Design the upright plate that carries two wheel motors on one side of a small robot, 600 a year, the same part for left and right. Take the underside of the deck above it, at mid-length, as the datum. The deck is 294 mm long and 3.04 mm thick, with slots of 25.7 x 3.34 mm at 0 and ±101 mm along. Two cross ribs arrive at ±76, each with an upright end tab 25.4 x 3.04 mm centred 22.96 mm down.

The gearheads are 32 mm across and centred at ±118.5, 25.96 mm down. Each has an 18 mm pilot boss and four M3 holes on a 26 mm circle, at 45 degrees to the vertical. The floor is 91 mm down, and 35 mm above it must stay free. At worst a tyre pushes with 32 N upward and 26 N sideways at the floor, 52.7 mm outboard of the plate. Obstacles scrape along below.

Every feature lies in one plane, so this is a flat laser-cut part in 3.04 mm 5052-H32, ready for welding. As all its cuts go straight through, one part serves both sides, and as it is symmetrical about mid-length, either end may face forward.

Three tabs fill the deck's slots and stand 0.8 mm proud, where the weld closes them. Two slots, 0.3 mm larger than the ribs' tabs, tie the plate to the ribs. Between motor and rib the worst wheel load twists it: about 3,400 N mm / (49 × 3.04² / 3) = 23 MPa, which is low for this sheet.

The height of 49 mm takes the plate 7 mm below the gearheads, so it meets obstacles before they do, and still leaves 42 mm to the floor. The lower corners are rounded to 13 mm so that they ride over edges. An 18.3 mm hole centres each gearhead, and the screw holes are 3.4 mm.

The model, in CadQuery:

```python
"""Side plate. y = 0 is the edge under the deck."""

import cadquery as cq

TYRE_R = 65
AXLE_Z = TYRE_R
AXLE_Y = 118.5  # half the wheelbase
M3_CLEAR = 3.4
PLATE = 3.04  # stock sheet
DECK_L = 294
DECK_TOP = 94
DECK_UNDER = DECK_TOP - PLATE
CLEARANCE = 42  # floor to frame
FRAME_H = DECK_UNDER - CLEARANCE
SIDE_CORNER = 13
RIB_Y = 76
TAB_L, TAB_PLAY = 25.4, 0.3
TAB_PROUD, TAB_CORNER = 0.8, 0.8
SIDE_TABS = (-101, 0, 101)
END_TAB_Z = 68
BOSS_D = 18
BOSS_PLAY = 0.3
MOTOR_PCD = 26  # four M3


def tab():
    """A tab across the y = 0 edge of a plate, long enough to pass through the next plate."""
    return (
        cq.Workplane("XY")
        .box(TAB_L, 2 * (PLATE + TAB_PROUD), PLATE, centered=(True, True, False))
        .edges("|Z")
        .fillet(TAB_CORNER)
    )


plate = (
    cq.Workplane("XY", origin=(0, -FRAME_H, 0))
    .box(DECK_L, FRAME_H, PLATE, centered=(True, False, False))
    .edges("|Z and <Y")
    .fillet(SIDE_CORNER)
)
for x in SIDE_TABS:
    plate = plate.union(tab().translate((x, 0, 0)))

plate = plate.cut(
    cq.Workplane("XY")
    .pushPoints([(-RIB_Y, END_TAB_Z - DECK_UNDER), (RIB_Y, END_TAB_Z - DECK_UNDER)])
    .rect(PLATE + TAB_PLAY, TAB_L + TAB_PLAY)
    .extrude(PLATE)
)

for x in (-AXLE_Y, AXLE_Y):
    # gearhead's pilot and screws
    axle = cq.Workplane("XY", origin=(x, AXLE_Z - DECK_UNDER, 0))
    pilot = axle.circle((BOSS_D + BOSS_PLAY) / 2).extrude(PLATE)
    screws = axle.polarArray(MOTOR_PCD / 2, 45, 360, 4).circle(M3_CLEAR / 2).extrude(PLATE)
    plate = plate.cut(pilot).cut(screws)

result = plate
```
